A robot's force sensor has a 0.7 mm gap between its fixed rim and the tool flange, both Ø63, and this gap must be closed against dust and splashes (IP54). The flange moves by hundredths of a millimetre under load, and whatever fills the gap must carry almost none of it, or the reading is wrong. The rim's flat face runs from Ø42 to Ø63 and has six Ø6 screw recesses on a 55 mm circle. The flange has four open M6 holes and one Ø6 hole on a 50 mm circle, through which water could get in. The part is laid in place by hand before the flange goes on. Production is 4,000 a year.

Load must not bypass the sensor, so the seal has to be far softer than the metal beside it. Closed-cell foam is soft and still lets no water through. A solid rubber ring would be much stiffer in so thin a gap.

The sheet is 1 mm thick and is squeezed to 0.7, or by 30 %, which keeps it in contact on both faces.

It is a wide flat ring rather than a narrow band at the edge, because the flange's holes are open too. They reach in to a radius of 22 mm; the ring's 42 mm bore lies 1 mm further in, so every hole ends on foam. The outside is 62.4 mm, which covers the screw recesses and stays 0.3 mm inside the metal's edge, so that nothing catches on it. A steel-rule die cuts the plain ring in one stroke.

The part in build123d (millimetres):

```python
"""Sensor seal. Closed-cell foam, too soft to carry load past the sensor; it reaches in past the flange's holes."""

from build123d import *

SENSOR_SEAL_T = 1
SENSOR_SEAL = (42, 62.4)


def section(points):
    """Half section for a revolve about Z: corners (r, z), or (r, z, radius) where it is rounded."""
    with BuildSketch(Plane.XZ) as sketch:
        with BuildLine():
            Polyline(*[p[:2] for p in points], close=True)
        make_face()
        for r, z, radius in (p for p in points if len(p) == 3):
            fillet(sketch.vertices().sort_by_distance((r, z, 0))[0], radius)
    return sketch.sketch


def turned(points):
    with BuildPart() as piece:
        revolve(section(points), Axis.Z)
    return piece.part


def ring(bore, outside, height, z=0):
    return turned([(bore / 2, z), (outside / 2, z), (outside / 2, z + height), (bore / 2, z + height)])


result = ring(*SENSOR_SEAL, SENSOR_SEAL_T)
```
